The idler of a tracked base is a toothed disc that needs a hub running on a fixed axle. Take the disc's middle plane as datum.

- Disc: 25 mm thick, 110 mm bore, six 13.5 mm holes on a 135 mm circle, fixed with M12 x 40 bolts.
- Bearings: two 30308 taper roller bearings, 90 mm outside, outer rings 20 mm wide, 25.25 mm wide overall.
- Seals: two, 90 mm outside and 13 mm wide.
- A spacer between the bearings has a 76 mm collar that the hub should keep roughly centred.
- The hub runs through a 106 mm wide opening; anything larger than 110 mm in diameter must stay within 32 mm of the datum.
- Loads: 99 kN of track pull, or 29 kN upward with 17 kN of side thrust at 186 mm radius.

It runs in mud, greased for life. Sixty a year.

Side thrust at 186 mm radius tries to tip the wheel, so the bearings should resist with as wide a spread as the hub allows. I set them back to back: their outer rings seat against a central shoulder 18 mm wide, and their lines of force meet the axle far apart.

The hub is turned from C45 and its seats are ground. It is 100 mm long, 3 mm clear of the opening on each side. The 90 mm seats have a light press fit and leave 10 mm of wall. They run on outward to hold the seals as well. The shoulder's 78 mm bore keeps the spacer's collar centred within 1 mm all round.

Outside, a 109.95 mm spigot centres the disc. A 160 mm flange, 16 mm thick, lies against the disc's face and ends 28.5 mm from the datum, inside the 32 mm limit. Its M12 threads take 15 mm of each bolt.

The part in build123d (millimetres):

```python
"""Idler hub."""

from build123d import *

WHEEL_T = 25
IDLER_BORE, IDLER_PCD, IDLER_BOLTS = 110, 135, 6
TAPER_OD = 90  # outside diameter
IDLER = dict(long=100, bore=TAPER_OD, press=0.03, shoulder=78, seat=9, seal=13)
IDLER_FLANGE_D = 160
IDLER_FLANGE_T = 16
PILOT_PLAY = 0.05


def half_section(outside, inside=None):
    """The section of a turned piece, from (diameter, z) rows with z rising."""
    inside = inside or [(0, outside[0][1]), (0, outside[-1][1])]
    with BuildSketch(Plane.XZ) as section:
        Polygon(*[(d / 2, z) for d, z in outside + inside[::-1]], align=None)
    return section.sketch


def both_ends(rows):
    """Rows from the middle to the +z end, mirrored to the whole length."""
    return [(d, -z) for d, z in rows[::-1]] + rows


def ring_seat(size):
    return size["bore"] - size["press"]


def wheel_bore(size):
    return both_ends([(size["shoulder"], size["seat"]), (ring_seat(size), size["seat"]), (ring_seat(size), size["long"] / 2 - 1), (size["bore"] + 1, size["long"] / 2)])


IDLER_HUB_END, IDLER_HUB_D = IDLER["long"] / 2, IDLER_BORE - PILOT_PLAY
IDLER_HUB_OUTSIDE = [(IDLER_HUB_D - 2, -IDLER_HUB_END), (IDLER_HUB_D, 1 - IDLER_HUB_END), (IDLER_HUB_D, WHEEL_T / 2), (IDLER_FLANGE_D, WHEEL_T / 2),
                     (IDLER_FLANGE_D, WHEEL_T / 2 + IDLER_FLANGE_T), (IDLER_BORE, WHEEL_T / 2 + IDLER_FLANGE_T), (IDLER_BORE, IDLER_HUB_END - 1), (IDLER_BORE - 2, IDLER_HUB_END)]

with BuildPart() as hub:
    revolve(half_section(IDLER_HUB_OUTSIDE, wheel_bore(IDLER)), Axis.Z)
    with PolarLocations(IDLER_PCD / 2, IDLER_BOLTS):
        Hole(12 / 2)  # M12

result = hub.part
```
